- 1,200 needed a year, for a robot joint that must keep out dust and splashes (IP54).
- Job: seals a plastic cover against the rim of a cast housing.
- Datum: the joint's axis. The rim's plane is tilted 15° from square to it; seen along the axis, the rim is a round ring between radii 45 and 49 mm.
- The cover has a rebate of 49 mm radius, seen the same way. Screw posts set its height: the closed gap is 2 mm, measured square to the rim.
- The rim's height is as cast and scatters by some tenths of a millimetre.
- Four M3 screws in thin plastic close the cover, so the sealing force must stay low.
- The cover is opened now and then for service.

The gap varies with the casting and the screws are weak, so the seal has to be soft over a long stroke. Closed-cell foam does that without soaking up water. At 3 mm thick it is squeezed by 1 mm, a third of its height, which leaves room for a scatter of some tenths either way. A solid rubber ring would need far more force for the same stroke.

A round rim cut by a plane at 15° is an ellipse. The outline therefore has half axes of 48.6 / cos 15° = 50.3 mm and 48.6 mm, and the opening 47.2 and 45.6 mm. Laid on the slope, it appears as an even ring 3 mm wide, 0.4 mm inside the cover's rebate.

The piece is flat with plain edges, so it is die-cut from sheet.

The part in CadQuery (millimetres):

```python
"""Large cap gasket, drawn flat: z is square to the rim, 15° off the joint's axis, and x runs up the rim's slope."""

import math
import cadquery as cq

barrel_r = 48
slant = 15
RIM_FLARE = (1, 5)  # out, along
GASKET = (3, 2, 3)  # closed-cell foam, which takes up the cast rim's scatter: thick, squeezed, wide


def gasket_axes():
    """Half axes of the gasket's outline and of its opening."""
    outer = barrel_r + RIM_FLARE[0] - 0.4
    return [(r / math.cos(math.radians(slant)), r) for r in (outer, outer - GASKET[2])]


outline, opening = gasket_axes()
gasket = cq.Workplane("XY").ellipse(*outline).ellipse(*opening).extrude(GASKET[0])

result = gasket
```
